Two of these faces, bonded to an 8 mm core, make an upright plate at a drone's tail. It is both the rear pair of legs and the mast for the video transmitter. Heights are from the ground, widths from the centre line, in mm.

- It touches the ground at ±36. A hard landing puts 112 N on each foot.
- It slides face first into an 18 wide slot in the frame. The frame's lower surface there is at 24.5 and its upper at 37.
- Two M3 bolts at ±5.2, height 16.5, join it to a bracket.
- Two cables, 1.8 and 1.2 thick, pass through at height 22.5. The thicker is threaded through with its plug on, which is 6 x 2.5.
- From 37 to 40 high it stands between rails 26.6 apart.
- Transmitters fit M2 squares of 20, 25.5 and 30.5, centred at 73.8.
- The sheet must not disturb the aerials close by.

Yearly need: 6,000.

Aerials stand beside it, so the sheet is an insulator: phenolic laminate, 1.5 mm thick, routed.

The landing load sets the legs. Where a leg meets the hip, 10.5 mm in from the foot's contact, it is 11.4 mm deep. The moment of 112 x 10.5 N mm over the two skins gives about 18 MPa. Broad shoulders then press up against the frame's lower surface, so the bolts do not carry the landing.

The neck is 17.2 mm wide for the 18 mm slot. The edge above the frame sits at 37.4 mm, which leaves 0.4 mm to slide. Reliefs of 1.7 mm radius clear the neck's corners.

Above, the plate is 26 mm wide to pass the rails. It spreads into four ears where the two larger squares need the width, with at least 2.8 mm of sheet outside their holes. All twelve holes are 2.2 mm. The cable hole is 7 x 4 mm, which lets the plug through and takes both leads one above the other.

The part in CadQuery (millimetres):

```python
"""Tower skin, drawn lying flat: X runs from the centre line, Y is the height above the ground, Z the sheet's thickness."""

import math
import cadquery as cq

SKIN, CORE, GLUE = 1.5, 7.8, 0.1
SLEEVE_H = CORE + 2 * GLUE  # from skin to skin: the core and a glue line on each side
PANEL = 2 * SKIN + SLEEVE_H
BELLY = 26  # underside of the frame's panel above the floor; a plate, PLATE_T thick, lies under it
DECK = BELLY + PANEL
CUTTER_R = 2  # least inside corner of the routed pieces, but for those with RELIEF_R
RELIEF_R = 1.7  # dog-bone reliefs where two panels interlock, and the cable hole's corners
PLAY = 0.4  # where a routed or moulded piece slides over the bonded panel, which is 11 +- 0.25
SLOT_X = 9
M2_CLEAR = 2.2
M3_FREE = 3.4
both = lambda *places: [(s * x, y) for x, y in places for s in (1, -1)]
four = lambda *places: [(s * x, t * y) for x, y in places for s, t in ((1, -1), (-1, -1), (-1, 1), (1, 1))]
PLATE_T = 1.52
FOOT_X, FOOT_R, LEG_SLOPES, HIP_X = 36, 3.3, (18, 35), 25.5
LEG_WINDOW, LEG_WINDOW_AT = (8, 5.5), (16.5, 17.3)
WAIST_X = 13
TOWER_Z, EAR_AT, EAR_R = 73.8, (17.5, 16.8), 3.4
TOWER_PATTERNS = (20, 25.5, 30.5)  # the standard squares of video transmitters, for M2
TOWER_WINDOW = ((0, 39), (5.5, 41.5), (5.5, 48))
LEG_BOLT, LEAD_HOLE, LEAD_HOLE_Z = (5.2, 16.5), (7, 4), 22.5
cos, tan = (lambda a, f=f: f(math.radians(a)) for f in (math.cos, math.tan))


def rounded(corners):
    """A sheet, SKIN thick, with corners (x, y) or (x, y, radius)."""
    face = cq.Face.makeFromWires(cq.Wire.makePolygon([cq.Vector(c[0], c[1], 0) for c in corners], close=True))
    for x, y, radius in (c for c in corners if len(c) > 2):
        corner = min(face.Vertices(), key=lambda v: math.hypot(v.X - x, v.Y - y))
        face = face.fillet2D(radius, [corner])
    return cq.Workplane("XY").add(face.outerWire()).toPending().extrude(SKIN)


def mirrored(half):
    """The corners of a whole outline from those on its +X side."""
    return list(half) + [(-c[0], *c[1:]) for c in reversed(half) if c[0]]


def leg_edge(x, upper):
    """The height of a leg's lower or upper edge."""
    slope = LEG_SLOPES[upper]
    return FOOT_R + (1 if upper else -1) * FOOT_R / cos(slope) + (FOOT_X - x) * tan(slope)


def windows(places, size, radius):
    """Cutters for rectangular windows with rounded corners."""
    return cq.Workplane("XY").pushPoints(places).rect(*size).extrude(SKIN).edges("|Z").fillet(radius)


def standing_plate(head):
    """A pair of legs, the neck that slides into a fork of the frame, and the corners of what stands above the deck."""
    under, over = LEG_SLOPES
    toe = FOOT_X + FOOT_R * (1 / cos(under) + 1 / cos(over)) / (tan(over) - tan(under))
    shoulder, chin, neck = BELLY - PLATE_T, DECK + PLAY, SLOT_X - PLAY
    outline = mirrored([(0, leg_edge(0, False), 10), (toe, leg_edge(toe, False), FOOT_R), (HIP_X, leg_edge(HIP_X, True), 3), (HIP_X, shoulder, 1),
                        (neck, shoulder), (neck, chin), (WAIST_X, chin), *head])
    return (
        rounded(outline)
        .pushPoints(both((neck, shoulder + RELIEF_R), (neck, chin - RELIEF_R)))
        .circle(RELIEF_R)
        .cutThruAll()
        .cut(windows(both(LEG_WINDOW_AT), LEG_WINDOW, CUTTER_R))
        .cut(windows([(0, LEAD_HOLE_Z)], LEAD_HOLE, RELIEF_R))
    )


TOWER_SQUARES = [[(x, TOWER_Z + z) for x, z in four((pitch / 2, pitch / 2))] for pitch in TOWER_PATTERNS]
VTX_BOLTS, SPARE_HOLES = TOWER_SQUARES[0], TOWER_SQUARES[1] + TOWER_SQUARES[2]


def tower_plate():
    ear_x, ear_z = EAR_AT
    tip, high = ear_x + EAR_R / tan(22.5), ear_z + EAR_R
    waist = high - (tip - WAIST_X)
    head = [(WAIST_X, TOWER_Z - high, CUTTER_R), (tip, TOWER_Z - high, EAR_R), (WAIST_X, TOWER_Z - waist, CUTTER_R), (WAIST_X, TOWER_Z + waist, CUTTER_R), (tip, TOWER_Z + high, EAR_R)]
    return standing_plate(head).cut(rounded(mirrored([(x, z, CUTTER_R) for x, z in TOWER_WINDOW])))


result = (
    tower_plate()
    .pushPoints(both(LEG_BOLT))
    .circle(M3_FREE / 2)
    .cutThruAll()
    .pushPoints(VTX_BOLTS + SPARE_HOLES)
    .circle(M2_CLEAR / 2)
    .cutThruAll()
)
```
